Turned by a gloved hand, this piece locks a plug to its socket and presses the gasket between them. Measured back from the front of the plug's flange: the flange is 102 mm across and 6.5 mm deep, with two opposite notches 25 mm wide at radius 42 that flare outward to 45 mm at the rim; a 98 mm collar, fitted later, sits at 22; four screw bosses between them, 45 degrees round from the notches, reach radius 46.7. The gasket stands 4 mm in front of the flange, and one lobe of it, 30 degrees round from a notch, reaches radius 46.25. The socket's ramps take two opposite lugs, 23 mm wide, reaching in to radius 43.5. A pull of 120 N on the cable comes on the lugs; the outside may be 130 mm. Make 30,000 a year for outdoor use.

The piece must go on from behind, turn without end and never fall off. Injection-moulded PA6 is tough and slides well on the flange.

A rear lip with a 94.4 mm bore hooks 3.7 mm behind the flange and is trapped by the collar, which overlaps it by 1.8 mm. The lugs pass through the flange's notches. Their rear faces slope 4 degrees, about 1.6 mm over their width, to climb the ramps. This slope and the lugs' 3.5 mm thickness are assumed; set both to the socket ramps of IEC 60309-2 before the mould is cut. Windows through the lip let the mould form those faces without slides.

The lugs would scrape the gasket's lobe if the ring turned too early. Guard ribs 7 mm long beside them stay in the notches until the ring is about 7 mm forward, then ride on the flange and hold the lugs more than 0.5 mm clear of the rubber.

Ten ribs and a 116 mm rim give gloves a hold.

The model, in CadQuery:

```python
"""Bayonet ring.

z runs back toward the cable from the ring's front edge, which lies 2 mm in front of the flange
when the ring is fully back. FLANGE_Z and the _AT stations count from the plug's mouth.
"""

from math import asin, cos, radians, sin, tan
import cadquery as cq

DRAFT = 0.6
SLOPE = tan(radians(DRAFT))
FIT = 0.1
FLANGE_Z, FLANGE_T, FLANGE_R = 66.5, 3.5, 51
SKIRT_L = 18.5
RING_L, RING_R, RIM_L = 24, 58, 3
RING_FRONT_R, RING_REAR_R, RING_MOUTH_R, RING_BORE_R = 55.3, 54.5, 53.6, FLANGE_R + 0.3
RIB_COUNT, RIB_W = 10, 4.5
LUG_R, LUG_SPAN, LUG_T, LUG_RAMP = 43.5, 31, 3.5, 4
GUARD_R, GUARD_W, GUARD_L, GUARD_ANGLE = 49, 2, 7, 20
LIP_R, LIP_T = 47.2, 3
FLOOR_AT = FLANGE_Z + FLANGE_T
HANDLE_AT = FLOOR_AT + SKIRT_L
RING_AT = HANDLE_AT - RING_L


def section(*corners):
    """A face in the plane of the axis through corners (r, z) or (r, z, fillet radius)."""
    points = [c[:2] for c in corners]
    sketch = cq.Sketch().polygon(points + points[:1])
    for r, z, radius in (c for c in corners if len(c) == 3):
        sketch.reset().vertices(cq.selectors.NearestToPointSelector((r, z, 0))).fillet(radius)
    return sketch.reset()


def sector(inner, outer, span, height, draft):
    """A part of an annulus, symmetric about +x, whose sides all flare by draft over its height."""
    body = cq.Workplane("XY")
    for offset, flare in ((0, 0), (height, height * tan(radians(draft)))):
        r1, r2 = inner - flare, outer + flare
        a1 = radians(span / 2) + asin(flare / r1)
        a2 = radians(span / 2) + asin(flare / r2)
        body = (
            body.workplane(offset=offset)
            .moveTo(r1 * cos(a1), -r1 * sin(a1))
            .lineTo(r2 * cos(a2), -r2 * sin(a2))
            .threePointArc((r2, 0), (r2 * cos(a2), r2 * sin(a2)))
            .lineTo(r1 * cos(a1), r1 * sin(a1))
            .threePointArc((r1, 0), (r1 * cos(a1), -r1 * sin(a1)))
            .close()
        )
    return body.loft()


def lug_window():
    # The room behind a lug, out through the lip; its floor is the ramp that rides on the socket
    above_ramp = (
        cq.Workplane("XY")
        .box(200, 200, 50, centered=(True, True, False))
        .translate((0, 0, LUG_T))
        .rotate((0, 0, 0), (1, 0, 0), LUG_RAMP)
    )
    window = sector(LUG_R - 1, RING_BORE_R + 0.4, 2 * GUARD_ANGLE + 6, RING_L + 1, DRAFT)
    return window.intersect(above_ramp)


lip_z = RING_L - LIP_T
profile = section((RING_MOUTH_R, 0), (RING_R, 0, 0.6), (RING_R, RIM_L), (RING_FRONT_R, RIM_L),
                  (RING_REAR_R, RING_L, 1.5), (LIP_R, RING_L), (LIP_R, lip_z), (RING_BORE_R, lip_z, 0.3),
                  (RING_BORE_R + lip_z * SLOPE, 2))
ring = cq.Workplane("XZ").placeSketch(profile).revolve(360, (0, 0, 0), (0, 1, 0))

# Grip ribs
rib = (
    cq.Workplane("XY", origin=(0, 0, RIM_L))
    .moveTo(RING_R - 0.1 - 5.5 / 2, 0)
    .rect(5.5, RIB_W)
    .extrude(RING_L - RIM_L - 0.3, taper=DRAFT)
    .faces(">X").edges("not <Z").fillet(1.5)
)
for i in range(RIB_COUNT):
    ring = ring.union(rib.rotate((0, 0, 0), (0, 0, 1), (i + 0.5) * 360 / RIB_COUNT))

# Lugs for the ramps of an IEC 60309-2 watertight socket; their thickness and slope are assumed
lug = sector(LUG_R, RING_MOUTH_R + 0.5, LUG_SPAN, 2 * LUG_T, 1)
window = lug_window()
for angle in (0, 180):
    ring = ring.union(lug.rotate((0, 0, 0), (0, 0, 1), angle))
    ring = ring.cut(window.rotate((0, 0, 0), (0, 0, 1), angle))

# Guard ribs stay in the flange's notches, or ride on its face, and so keep the lugs off the gasket's lobe
guard = (
    cq.Workplane("XY", origin=(0, 0, FLANGE_Z - RING_AT + FIT))
    .moveTo((GUARD_R + RING_MOUTH_R) / 2, 0)
    .rect(RING_MOUTH_R - GUARD_R, GUARD_W)
    .extrude(GUARD_L, taper=DRAFT)
)
for side in (1, -1):
    for angle in (0, 180):
        ring = ring.union(guard.rotate((0, 0, 0), (0, 0, 1), angle + side * GUARD_ANGLE))

result = ring
```
